The pedestal of a two-armed robot is clad in shells that carry no load. This is the left half of the front. One is needed a year, and the printer takes 350 mm. Datum: centreline of the floor plate's top, 116 mm behind its front edge; x forward, y left.

- It is glued to its mirror image at y = 0. The seam to the rear shell starts at x = 20 and leans back 3° as it rises; the rear shell stays 0.4 mm behind it.
- M4 screws come up from brackets at (111.5, 40) and (111.5, 120). The plate also reaches under (36, 195).
- The arm's axis passes through (0, 76, 98) and leans 10° outward. Its round foot, 170 mm across, turns with its underside 188 mm up that axis, on a fixed neck 123 mm across. A stop lug on the foot, level with its underside, reaches 100 mm from the axis and turns with it.
- Inside: an upright with its front at x = 87, out to y = 148 and up to 111 mm.
- Stay within x = 150 and y = 260.

The roof has to follow the arm. It slopes so that it is square to the leaning axis and lies about 1 mm under the turning foot and its lug. A 156 mm hole clears the neck by 16.5 mm, and the foot covers its edge by 7 mm all round.

Below, the wall bulges in a lobe round the arm, 230 mm out at the plate and narrower toward the top. Between this lobe and its twin the front draws back 9 mm. The upper rim is rounded by 5 mm.

One shell a year means printing, in ABS. It stands upright and is about 300 mm high, which the printer takes. The wall is 3.6 mm thick, which also gives the glued seam at the middle some width.

Two bosses, 14 mm high and joined to the wall, hold threaded inserts for the bracket screws. A third at (36, 195) only rests on the plate and supports the far corner. At the rear seam I leave 0.4 mm too, so the gap is 0.8 mm.

The part in CadQuery (millimetres):

```python
"""Front shell left. z = 0 lies 65 mm below the brief's datum, the floor plate's top."""

import math
import cadquery as cq

LEAN, SEAT_Y, SEAT_Z = 10, 76, 163  # each arm leans outward from its seat on the risers
SEAM = 0.4
GLUE = 0.1
PLATE_FRONT, PLATE_TOP = 116, 65
DECK, FOOT_R = 187, 85  # height of the pedestal's roof along an arm's axis; radius of the arm's round foot
PEDESTAL_SEAM, PEDESTAL_BACK, PEDESTAL_WALL, PEDESTAL_WAIST = (20, 3), -142, 3.6, 9  # the seam's x at the floor plate, and its slope
PEDESTAL = [(0, -106, 220, 84, 15, 116, 115), (PLATE_TOP, -106, 214, 80, 14, 116, 114), (105, -108, 206, 72, 12, 116, 112), (145, -130, 176, 40, 10, 116, 109),
            (185, -157, 162, 24, 8, 116, 106), (250, -160, 168, 22, 5, 114, 100), (310, -160, 178, 22, 1, 108, 93), (370, -160, 184, 22, -2, 102, 88)]
PEDESTAL_ROOF = [(-175, 20, 88), (-130, 10, 55), (-90, 2, 25), (-45, 0, 15), (0, 0, 15), (45, 0, 15), (90, 0, 20), (135, 3, 40)]  # x, drop, width of the ridge
ANGLE_T = 2
ANGLE_HOLES = (6.5, 14)
ANGLE_Y = (40, 120)
PEDESTAL_LUGS = [(PLATE_FRONT - (ANGLE_HOLES[0] - ANGLE_T), y) for y in ANGLE_Y]
PEDESTAL_FOOT = (36, 195)  # it rests on the plate
BASE_BOX_H = 158


def path(outline, inset=0):
    """The arcs and tangents of an outline."""
    circles = [(cq.Vector(u, v), r - inset) for u, v, r in outline]
    pairs = list(zip(circles, circles[1:] + circles[:1]))
    ways = [math.atan2((b - a).y, (b - a).x) + math.asin((ra - rb) / (b - a).Length) for (a, ra), (b, rb) in pairs]
    edges = []
    for (here, there), come, go in zip(pairs, ways[-1:] + ways, ways):
        sweep = (go - come) % math.tau if here[1] > 0 else -((come - go) % math.tau)
        a, b, c, d = (centre + cq.Vector(math.sin(t), -math.cos(t)) * r
                      for (centre, r), t in ((here, come), (here, come + sweep / 2), (here, go), (there, go)))
        edges += [cq.Edge.makeThreePointArc(a, b, c), cq.Edge.makeLine(c, d)]
    return edges


def eased(rows, count):
    """Rows at even steps of their first size, on curves that don't overshoot."""
    rates = [[(v - u) / (b[0] - a[0]) for u, v in zip(a, b)] for a, b in zip(rows, rows[1:])]
    slopes = [rates[0], *([2 * p * q / (p + q) if p * q > 0 else 0 for p, q in zip(a, b)] for a, b in zip(rates, rates[1:])), rates[-1]]
    for i in range(count):
        at = rows[0][0] + (rows[-1][0] - rows[0][0]) * i / (count - 1)
        k = sum(row[0] <= at for row in rows[1:-1])
        h = rows[k + 1][0] - rows[k][0]
        t = (at - rows[k][0]) / h
        yield [a + (b - a) * t * t * (3 - 2 * t) + h * t * (1 - t) * ((1 - t) * p - t * q) for a, b, p, q in zip(rows[k], rows[k + 1], slopes[k], slopes[k + 1])]


def pedestal_body(wall=0):
    """Two lobes under the arms and a box for the panels, under a roof that is square to both arms' axes: its left half, or the room inside."""
    ridge = SEAT_Z + DECK / math.cos(math.radians(LEAN)) + SEAT_Y * math.tan(math.radians(LEAN))
    plans, arches = [], []
    for z, back, half, corner, x, y, r in eased(PEDESTAL, 16):
        waist = (x + r - PEDESTAL_WAIST + 300, 0, -300)
        outline = [(x, y, r), (back + corner, half - corner, corner), (back + corner, corner - half, corner), (x, -y, r), waist]
        edges = path(outline, wall)
        # the rim starts and ends at the middle of the back
        middle = edges[3].positionAt(0.5)
        rim = cq.Wire.assembleEdges([cq.Edge.makeLine(middle, edges[3].endPoint()), *edges[4:], *edges[:3],
                                     cq.Edge.makeLine(edges[3].startPoint(), middle)])
        points = [rim.positionAt(k / 56) for k in range(56)]
        plan = cq.Workplane("XY", origin=(0, 0, z)).spline(points, periodic=True, parameters=list(range(57)), makeWire=True)
        plans.append(plan.val())
    for x, drop, crown in PEDESTAL_ROOF:
        arch = [(y, ridge - drop - wall - math.hypot(y, crown) * math.tan(math.radians(LEAN))) for y in range(-260, 261, 20)]
        arches.append(cq.Workplane("YZ", origin=(x, 0, 0)).spline(arch).lineTo(260, 0).lineTo(-260, 0).close().val())

    body = cq.Workplane(obj=cq.Solid.makeLoft(plans)).intersect(cq.Workplane(obj=cq.Solid.makeLoft(arches)))
    if not wall:
        left = (
            cq.Workplane("XY")
            .box(200 - PEDESTAL_BACK, 300, 400 - PLATE_TOP, centered=False)
            .translate((PEDESTAL_BACK, GLUE / 2, PLATE_TOP))
        )
        body = body.intersect(left)
        eave = max((e for e in body.edges().vals() if e.BoundingBox().zmin > SEAT_Z), key=lambda e: e.Length())
        body = body.newObject([eave]).fillet(5)
    return body


# the room inside, less the bosses for the lugs and the foot
room = pedestal_body(PEDESTAL_WALL)
for x, y in [*PEDESTAL_LUGS, PEDESTAL_FOOT]:
    boss = cq.Wire.assembleEdges(path([(x, y, 5.5), (1.4 * x, 1.25 * y, 12)]))
    room = room.cut(cq.Workplane("XY").add(boss).toPending().extrude(23).translate((0, 0, PLATE_TOP - 9)))

# each shell is two prints glued at the middle
seam = cq.Plane(origin=(PEDESTAL_SEAM[0], 0, PLATE_TOP), xDir=(0, 1, 0), normal=(1, 0, math.tan(math.radians(PEDESTAL_SEAM[1]))))
front = cq.Workplane(seam).workplane(offset=SEAM).rect(1000, 1000).extrude(500)

# the arm's round foot passes through the roof
deck = cq.Plane(origin=(0, SEAT_Y, SEAT_Z), xDir=(1, 0, 0), normal=(0, math.sin(math.radians(LEAN)), math.cos(math.radians(LEAN))))
opening = cq.Workplane(deck).workplane(offset=BASE_BOX_H).circle(FOOT_R - 7).extrude(DECK + 9 - BASE_BOX_H)

lug_holes = cq.Workplane("XY", origin=(0, 0, PLATE_TOP - 1)).pushPoints(PEDESTAL_LUGS).circle(2.5).extrude(12)

result = pedestal_body().intersect(front).cut(room).cut(opening).cut(lug_holes)
```
